Three jaws grip a wafer's rim, and one central rod opens them all. Each jaw needs a link to the rod; the three together decide how well the wafer is centred.

With the jaws shut, the rod's pin is 10 mm from the centre line and the jaw's pin is 17.5 mm out and 12 mm higher. The rod rises 3.75 mm and must push the jaw out by 4 mm. Both pins are hardened steel, 2.96 mm across, and sit in forks with slots 3.2 mm wide. Around each pin there is 3.9 mm to the slot's floor.

In normal use the link pushes with about 6.5 N. If one jaw jams, the drive can put up to 350 N on its link. The wafer is close above, so grease is unwelcome and wear dust must be slight. 900 a year.

From the shut position the pins are √(7.5² + 12²) = 14.15 mm apart. With the rod 3.75 mm up, the jaw's pin stands √(14.15² - 8.25²) = 11.5 mm out from the rod's, so the jaw has moved 4.0 mm, as asked.

I choose PEEK because it runs dry on hardened steel. The link is a 3 mm plate with round ends 6 mm wide: 0.2 mm of play in the slot, and 0.9 mm between its end and the slot's floor. A jam presses 350 N on 3 x 3 mm of hole, or 39 MPa, which PEEK bears in compression.

Equal length matters more than exact length, since a link that is 0.02 mm longer moves its jaw by nearly 0.04 mm. So outline and both 3 mm holes are milled and reamed in one set-up, the same for all three. At 900 a year a mould would not pay, and shrinkage would put that equality at risk.

The model, in CadQuery:

```python
"""Link."""

from math import hypot
import cadquery as cq

LINK_IN, LINK_OUT, LINK_T, LINK_W = (10, 135), (17.5, 147), 3, 6
LINK_L = hypot(LINK_OUT[0] - LINK_IN[0], LINK_OUT[1] - LINK_IN[1])
PIN_D = 3

result = (
    cq.Workplane("XY", origin=(0, 0, -LINK_T / 2))
    .center(LINK_L / 2, 0)
    .slot2D(LINK_L + LINK_W, LINK_W)
    .extrude(LINK_T)
    .cut(
        cq.Workplane("XY", origin=(0, 0, -LINK_T / 2))
        .pushPoints([(0, 0), (LINK_L, 0)])
        .circle(PIN_D / 2)
        .extrude(LINK_T)
    )
)
```
